This is the input gear of a small planetary reducer in a robot's shoulder. The carrier must turn once for 9.86 turns of the input, inside a fixed ring of 124 teeth.

Three planets surround the gear at 10.35 mm centres. They have 55 teeth, module 0.3, 20° pressure angle and profile shift -0.3. The input axle is steel, 8 mm in diameter, with a plain hole in its end, 3.5 H6 and 14 deep. From the axle's end face the planets' teeth run from 1.0 to 5.8 mm, and the carrier's face is at 6.0.

The gear passes 0.14 N m for hours while the arm is held level, and 0.28 N m in ramps. It runs in lithium grease in a closed room. We need 100 a year.

The ratio fixes the count: 124/(9.86 - 1) = 14 teeth. At 14 teeth a standard gear is undercut. A shift of +0.3 cures that, as about 0.18 is enough, and with the planets' -0.3 it keeps the 10.35 centres.

The root is only 3.6 mm across, so there is no room for a bore and a key. Gear and shank are one piece. The shank is 3.52 js6 and 12 long, pressed into the axle. Even at 0.008 interference, with friction of 0.1, it holds about 4 N m against 0.28.

The teeth are 5.8 wide, covering the planets and clearing the carrier by 0.2. While holding, each mesh carries 0.14/(3 × 0.0021) = 22 N, which makes about 550 MPa of contact pressure. That calls for quenched and tempered 42CrMo4. Blank and shank are turned in one chucking, so that the teeth run true to the press fit, then the teeth are hobbed. They are thinned by 0.02 for play.

The part in build123d (millimetres):

```python
"""Sun gear."""

import math
from build123d import *

LEAD_IN = 0.5
PRESS = 0.02
MODULE = 0.3
SUN_TEETH = 14
GEAR_SHIFT = 0.3
BACKLASH = 0.02
SUN_W, SUN_SHANK_D, SUN_SHANK_L = 5.8, 3.5, 12


def polar(r, angle):
    return r * math.cos(math.radians(angle)), r * math.sin(math.radians(angle))


def turned(*profile):
    """A solid of revolution about z, from (diameter, z) corners."""
    with BuildPart() as part:
        with BuildSketch(Plane.XZ):
            Polygon(*[(d / 2, z) for d, z in profile], align=None)
        revolve(axis=Axis.Z)
    return part.part


def involute_flanks(module, teeth, shift, thinning, root_r, tip_r, turn=0):
    """For each tooth, the points of its rising and its falling flank; the first tooth points along the angle turn."""
    pressure = math.radians(20)
    base_r = module * teeth / 2 * math.cos(pressure)
    at_base = (math.pi / 2 + 2 * shift * math.tan(pressure) - thinning / module) / teeth + math.tan(pressure) - pressure
    start = max(root_r, base_r)
    radii = [root_r] * (root_r < start) + [start + (tip_r - start) * k / 3 for k in range(4)]
    rolls = [math.acos(min(base_r / r, 1)) for r in radii]
    halves = [math.degrees(at_base - math.tan(a) + a) for a in rolls]
    middles = [turn + 360 * k / teeth for k in range(teeth)]
    return [([polar(r, m - h) for r, h in zip(radii, halves)], [polar(r, m + h) for r, h in zip(radii, halves)][::-1]) for m in middles]


def gear_face(flanks):
    teeth = []
    for (rise, fall), (following, _) in zip(flanks, flanks[1:] + flanks[:1]):
        with BuildLine(mode=Mode.PRIVATE) as tooth:
            Spline(*rise)
            RadiusArc(rise[-1], fall[0], -math.hypot(*fall[0]))
            Spline(*fall)
            RadiusArc(fall[-1], following[0], -math.hypot(*fall[-1]))
        teeth += tooth.edges()
    with BuildSketch() as face:
        make_face(teeth)
    return face.sketch


def spur_face(teeth, shift):
    pitch_r = MODULE * (teeth / 2 + shift)
    return gear_face(involute_flanks(MODULE, teeth, shift, BACKLASH, pitch_r - 1.25 * MODULE, pitch_r + MODULE))


shank = SUN_SHANK_D + PRESS
with BuildPart() as sun:
    extrude(spur_face(SUN_TEETH, GEAR_SHIFT), amount=SUN_W)
    add(turned((0, 0), (shank, 0), (shank, LEAD_IN - SUN_SHANK_L), (shank - LEAD_IN, -SUN_SHANK_L), (0, -SUN_SHANK_L)))

result = sun.part
```
